A technician swings this handle out with one gloved hand. That frees a bolt, and the same pull, up to 100 N, draws a 2 kg power supply from its shelf.

Datum: pivot axis at mid-height; x across, y forward, z up. A 4 mm pin, 38 long, turns in bearings at its ends and must stay fast in the handle. The panel's face is at y 12.5, from x -85 to 22, and has air vents that must breathe. Nothing may pass y 26.5 when shut.

Slots let arms up to 4.3 thick through at z ±10.5, x -4.4 to 8.5. The bolt, at z 10.5, has a notch from x 0.26 to 7.26, open to the front, y -4.3 to -9. Draw it at least 3.3 toward -x. A steel plate at y 6.5 can take the stop near x 19; the panel is open in front of it, from x 8.2 to 19.7 and z -12.9 to 12.9.

Hooks at x -78 grip outer sides at z ±12.5, up to y 18.8. Yearly need: 200,000.

The shape is an open frame with a lever at one end, loaded in bending, so I cast it in zinc and paint it. Everything drafts from one parting plane at the rails' rear face.

Two rails, 4 thick and 21 apart, run to a bowed grip at the far end. They lie at y 15, which leaves 2.5 mm for air, and the grip ends at y 22.5. A finger of 1.2 radius at x 1.5, y -7 enters the notch; a 30 degree swing moves it 3.7 mm, 0.4 more than asked.

The heel at x 13 then lands on the plate, 18.7 mm beside the pin. A 100 N pull, 63 mm to the other side, loads it with 337 N, which the rails' ends and a bar between them spread over 25 mm. The rails are 7 deep at the pivot and 3.5 at the grip, as the moment falls. The worst stress is about 110 MPa; the alloy yields near 220.

The pin presses into 3.98 mm holes reamed in line.

The part in FreeCAD (millimetres):

```python
"""Handle."""

import FreeCAD as App
import Part
from FreeCAD import Vector
from math import cos, radians, sin, tan

WIDTH, HEIGHT, LENGTH = 105, 40.8, 265
SIDE = WIDTH / 2
PANEL_DEEP = 6
DRAFT = 1
PANEL_Y = LENGTH + PANEL_DEEP
PIVOT = (31.5, 258.5)
PIN_SEAT = 3.98
SWING = 30
LIFT = 2.5  # of the rails off the panel, so that the vents behind them draw air
REACH = PANEL_Y + LIFT - PIVOT[1]
RAIL, RAIL_PITCH, KNUCKLE, RAIL_DEEP, GRIP, GRIP_DEEP = 4, 21, 7, (3.5, 7), 5, 7.5
RAIL_EDGE = (RAIL_PITCH + RAIL) / 2
HEEL = (REACH * cos(radians(SWING)) - (LENGTH - PIVOT[1])) / sin(radians(SWING))  # lands on the steel plate behind the panel when the handle is swung out
HEEL_BAR = 4.3
FINGER, FINGER_AT = 2.4, (1.5, -7)


def prism(points, along, through=None):
    """The outline closes with a line, or with an arc by way of through."""
    if through is None:
        edges = Part.makePolygon(points + [points[0]]).Edges
    else:
        edges = Part.makePolygon(points).Edges
        edges.append(Part.Arc(points[-1], through, points[0]).toShape())
    return Part.Face(Part.Wire(edges)).extrude(along)


def plate(points, half, through=None):
    """An outline in x and y, from z = -half to half."""
    if through is not None:
        through = Vector(*through, -half)
    return prism([Vector(x, y, -half) for x, y in points], Vector(0, 0, 2 * half), through)


def handle_casting():
    """About the pivot's middle. The die parts at y = REACH, the rails' rear face."""
    end, lean, r = -SIDE - PIVOT[0], tan(radians(DRAFT)), KNUCKLE / 2
    rail = plate(
        [
            (r, 0),
            (r + REACH * lean, REACH),
            (HEEL, REACH),
            (HEEL - 0.2, REACH + 3),
            (0, REACH + RAIL_DEEP[1]),
            (-12, REACH + RAIL_DEEP[1]),
            (end + 0.1, REACH + RAIL_DEEP[0]),
            (end, REACH),
            (-r - REACH * lean, REACH),
            (-r, 0),
        ],
        RAIL / 2,
        through=(0, -r),
    )
    x, y = FINGER_AT
    finger = plate(
        [
            (x + FINGER / 2, y),
            (x + FINGER / 2 - y * lean, 0),
            (x - FINGER / 2 + y * lean, 0),
            (x - FINGER / 2, y),
        ],
        RAIL / 2,
        through=(x, y - FINGER / 2),
    )
    half, back = RAIL / 2, REACH + 10
    draft = prism(
        [
            Vector(-WIDTH, REACH, -half),
            Vector(-WIDTH, REACH + 10, 10 * lean - half),
            Vector(-WIDTH, REACH + 10, half - 10 * lean),
            Vector(-WIDTH, REACH, half),
            Vector(-WIDTH, -10, half - back * lean),
            Vector(-WIDTH, -10, back * lean - half),
        ],
        Vector(2 * WIDTH, 0, 0),
    )
    lower, upper = rail.common(draft), rail.fuse(finger).common(draft)

    top = RAIL_EDGE - RAIL_DEEP[0] * lean
    bow_sides = plate(
        [(end, REACH), (end + GRIP, REACH), (end + GRIP - 0.4, REACH + 14), (end + 0.4, REACH + 14)],
        HEIGHT,
    )
    bow = prism(
        [
            Vector(end, REACH + RAIL_DEEP[0], top),
            Vector(end, REACH, RAIL_EDGE),
            Vector(end, REACH, -RAIL_EDGE),
            Vector(end, REACH + RAIL_DEEP[0], -top),
        ],
        Vector(GRIP, 0, 0),
        through=Vector(end, REACH + GRIP_DEEP, 0),
    ).common(bow_sides)

    # two bars tie the rails; the heel's, with the rails' ends, spreads the stop's force over 25 mm of the steel plate
    bar = plate([(-5, REACH), (0, REACH), (-0.2, REACH + 3.5), (-4.8, REACH + 3.5)], RAIL_PITCH / 2)
    heel_bar = plate(
        [(HEEL - HEEL_BAR, REACH), (HEEL, REACH), (HEEL - 0.2, REACH + 3), (HEEL - HEEL_BAR + 0.2, REACH + 4)],
        RAIL_PITCH / 2,
    )
    lower = lower.translated(Vector(0, 0, -RAIL_PITCH / 2))
    upper = upper.translated(Vector(0, 0, RAIL_PITCH / 2))
    return lower.multiFuse([upper, bow, bar, heel_bar])


pin_seat = Part.makeCylinder(PIN_SEAT / 2, 2 * HEIGHT, Vector(0, 0, -HEIGHT))
handle = handle_casting().cut(pin_seat).removeSplitter()

result = handle
Part.show(result)
```
